Design the driven pulley of a benchtop shaker. A small motor beside the main shaft drives it through a round belt. Heights are measured downward from the underside of the shaft's lower bearing.

- The motor gives 15 W at 3,000 rpm, and its pulley has a pitch diameter of 27 mm. The shaft must reach 1,200 rpm with about a tenth of the speed in hand.
- Belt: elastic 3 mm round cord, its centre 15 mm down.
- Shaft: 7.99 mm in diameter, ending 18 mm down, with a flat 3.5 mm from its axis centred 7.5 mm down.
- The pulley locates against the bearing's inner ring, 12.5 mm across, and may touch nothing else of the bearing.
- The bearing's housing, 28 mm in diameter, ends 2 mm down, with a 19 mm opening.
- The machine's bottom plate lies 23.5 mm down.
- The pulley must be fixed and released from the side.
- Quantity: 600 a year.

The ratio sets the diameter. With a 60 mm pitch the shaft turns at 3,000 x 27 / 60 = 1,350 rpm, so 1,200 rpm needs about nine tenths of the motor's speed.

It is turned from 6061 bar in one piece. The groove is 3.3 mm wide with a round floor, so the 3 mm cord lies in it without being pinched, and the rim stands level with the cord's outside.

An 11 mm nose reaches up through the housing's opening and meets only the inner ring. That contact sets the belt's height. Below the nose the hub widens to 22 mm, and it stops 1 mm short of the housing.

The hub carries an M4 set screw 10.5 mm above the pulley's lower face. The rim is only 6 mm wide, so a key reaches the screw straight over it. The torque is small, 15 W / 314 rad/s x 60/27 = 0.11 N m, and one screw on the shaft's flat carries it.

The part in CadQuery (millimetres):

```python
"""Crank pulley. z = 0 is its lower face and z points up; the bearing's underside is at z = 18.

DECK_Z, DECK_UNDER, CHASSIS_TOP, BELT_Z and PULLEY_Z are heights above the bench.
"""

import cadquery as cq

T = 1.5
DECK_Z = 94.5
DECK_UNDER = DECK_Z - T
SHAFT_D = 8
SHOULDER_D = 11
BEARING_W = 7
CHASSIS_PILLAR_L = 40
CHASSIS_TOP = DECK_UNDER - CHASSIS_PILLAR_L
SPACER_L = 8
MAIN_SEAT_L = 2 * BEARING_W + SPACER_L
BELT_D = 3
GROOVE_R = 1.65
BELT_Z = 16
CRANK_PITCH = 60
CRANK_HUB = 22
PULLEY_W = 6
PULLEY_HUB_L = 9
PULLEY_Z = BELT_Z - PULLEY_W / 2
PULLEY_L = CHASSIS_TOP - MAIN_SEAT_L - PULLEY_Z
PULLEY_SCREW_Z = PULLEY_W + PULLEY_HUB_L / 2


def set_screw_hole(z, d=4):
    return cq.Workplane("YZ", origin=(0, 0, z)).circle(d / 2).extrude(20)


def belt_groove(pitch):
    r = pitch / 2 - BELT_D / 2 + GROOVE_R
    outer = pitch / 2 + BELT_D
    return (
        cq.Workplane("XZ", origin=(0, 0, PULLEY_W / 2))
        .moveTo(r, -GROOVE_R)
        .lineTo(outer, -GROOVE_R)
        .lineTo(outer, GROOVE_R)
        .lineTo(r, GROOVE_R)
        .threePointArc((r - GROOVE_R, 0), (r, -GROOVE_R))
        .close()
        .revolve(360, (0, 0, 0), (0, 1, 0))
    )


pitch = CRANK_PITCH
hub = CRANK_HUB
bore = SHAFT_D

wheel = (
    cq.Workplane("XY")
    .circle(pitch / 2 + BELT_D / 2)
    .extrude(PULLEY_W)
    .cut(belt_groove(pitch))
    .union(cq.Workplane("XY").circle(hub / 2).extrude(PULLEY_W + PULLEY_HUB_L))
    .union(cq.Workplane("XY").circle(SHOULDER_D / 2).extrude(PULLEY_L))
    .cut(cq.Workplane("XY").circle(bore / 2).extrude(PULLEY_L))
    .cut(set_screw_hole(PULLEY_SCREW_Z))
)

result = wheel
```
